The magnet body of a spring-applied servo brake holds a coil of 329 ampere-turns, hot, that must pull a 67 mm armature back against 235 N across 0.28 mm. From its pole face rearwards, it has 22 mm to the floor of a 66 mm recess, 1.5 mm deep, in a housing wall with M3 screws on a 30 mm radius at 0, 120 and 240°; three more come from the front, and six springs on that radius, every 60° from 30°, 5 mm across and 18.6 mm long as fitted with the 0.12 mm gap, press on the armature. An 18.5 mm shaft runs through, the coil's bobbin measures 34.2 to 52.6 mm across and 17.2 mm long, and an 18 mm wide lead duct lies 29 mm from the axis at 180°, with a 3.9 mm nipple 15 mm behind the pole face and 5.8 mm off centre towards 90° (angles run anticlockwise seen from the rear). We need 20,000 a year at up to 135 °C.

Flux must pass easily and vanish when the current stops, so the body is soft iron. Pressing it from powder forms the coil pocket and the duct's groove without milling; the back is then turned, the holes drilled and the poles ground.

The pocket runs from 34 to 53 mm across and is 17.5 mm deep, which sinks the bobbin 0.3 mm below the poles. Inside it a ring down to the 20.5 mm bore is one pole, with 578 mm² of face. The outer pole reaches 67 mm and is larger, so it can spare room for springs and screws. Across 0.28 mm I estimate about 300 N before losses in the iron, against 235 N; a hot test must confirm it.

Spring holes are 5.3 mm wide and 18.5 mm deep. The pilot behind is 1.8 mm high, more than the recess is deep, so the back seats firmly on the wall.

CAD program (build123d, mm):

```python
"""Brake body."""

from math import cos, radians, sin, tan
from build123d import *

TAP_DRILL = {2: 1.6, 3: 2.5, 4: 3.3, 6: 5}
SPIGOT_PLAY = 0.04
WALL_AT = 131
RECESS_D = 66
RECESS_DEPTH = 1.5
BRAKE_D, BRAKE_BORE, BRAKE_L, BRAKE_PILOT = 67, 20.5, 22, RECESS_DEPTH + 0.3
BRAKE_AT = WALL_AT - BRAKE_L
POLE_IN, POLE_OUT, COIL_DEPTH = 34, 53, 17.5
BRAKE_R, SPACER_ANGLES, SPRING_ANGLES = 30, (0, 120, 240), range(30, 360, 60)
SPRING_HOLE = 5.3
SPRING_DEPTH = 18.5
BRAKE_TAP = 6
BRAKE_DRILL = 7.5
LEAD_HOLE, LEAD_HOLE_Y, LEAD_HOLE_AT = 4, 5.8, 124
DUCT_SEAT = 29
DUCT_WIDE = 18
DUCT_CORNER = 0.3
CUT = Mode.SUBTRACT


def polar(r, angle):
    return r * cos(radians(angle)), r * sin(radians(angle))


def ring_of(r, angles):
    return [polar(r, a) for a in angles]


def slope(angle):
    return tan(radians(angle))


SPACERS = ring_of(BRAKE_R, SPACER_ANGLES)


def half_section(points, radii=()):
    """A closed outline of (radius, z) points to revolve; radii: (point number, fillet radius)."""
    with BuildSketch(Plane.XZ) as outline:
        with BuildLine():
            Polyline(*points, close=True)
        make_face()
        for k, r in radii:
            fillet(outline.vertices().sort_by_distance((*points[k], 0))[0], r)
    return outline.sketch


def blind_hole(d, depth, full=None, way=1):
    """A drilled hole from z = 0 along way. With full it is tapped that deep, and d is the thread."""
    r = (TAP_DRILL[d] if full else d) / 2
    thread = [(d / 2, full), (r, full)] if full else []
    points = [(0, 0), (d / 2, 0), *thread, (r, depth), (0, depth + r * slope(20))]
    with BuildPart() as hole:
        revolve(half_section([(x, way * z) for x, z in points]), Axis.Z)
    return hole.part


def tube(outer, inner, length):
    with BuildPart() as piece:
        with BuildSketch():
            Circle(outer / 2)
            Circle(inner / 2, mode=CUT)
        extrude(amount=length)
    return piece.part


def side_plane(x, y, z):
    """A plane on the lead duct's side: its z points away from the axis, its y towards the pole face."""
    return Plane((-x, y, z), x_dir=(0, 1, 0), z_dir=(-1, 0, 0))


def notched_ring(d, bore, floor, wide, r):
    """A ring with a notch for the lead duct."""
    with BuildSketch() as ring:
        Circle(d / 2)
        Circle(bore / 2, mode=CUT)
        with Locations((-floor, 0)):
            RectangleRounded(wide, wide, r, align=(Align.MAX, Align.CENTER), mode=CUT)
    return ring.sketch


def brake_body_section():
    return notched_ring(BRAKE_D, BRAKE_BORE, DUCT_SEAT, DUCT_WIDE + 2 * DUCT_CORNER, DUCT_CORNER)


def brake_back():
    """The turned outline of the pilot, from the back face to the rim."""
    pilot, root = (RECESS_D - SPIGOT_PLAY) / 2, BRAKE_L - BRAKE_PILOT
    return [(pilot - 0.4, BRAKE_L), (pilot, BRAKE_L - 0.4), (pilot, root), (BRAKE_D / 2 + 1, root)]


with BuildPart() as body:
    extrude(brake_body_section(), amount=BRAKE_L)
    add(tube(POLE_OUT, POLE_IN, COIL_DEPTH), mode=CUT)
    revolve(half_section([*brake_back(), (BRAKE_D / 2 + 1, BRAKE_L)]), Axis.Z, mode=CUT)
    with BuildSketch():
        with Locations(*ring_of(BRAKE_R, SPRING_ANGLES)):
            Circle(SPRING_HOLE / 2)
    extrude(amount=SPRING_DEPTH, mode=CUT)
    for face, way in ((0, 1), (BRAKE_L, -1)):
        with Locations(*[(x, y, face) for x, y in SPACERS]):
            add(blind_hole(3, BRAKE_DRILL, BRAKE_TAP, way), mode=CUT)
    with BuildSketch(side_plane(DUCT_SEAT, LEAD_HOLE_Y, LEAD_HOLE_AT - BRAKE_AT)):
        Circle(LEAD_HOLE / 2)
    extrude(amount=-6, mode=CUT)

result = body.part
```
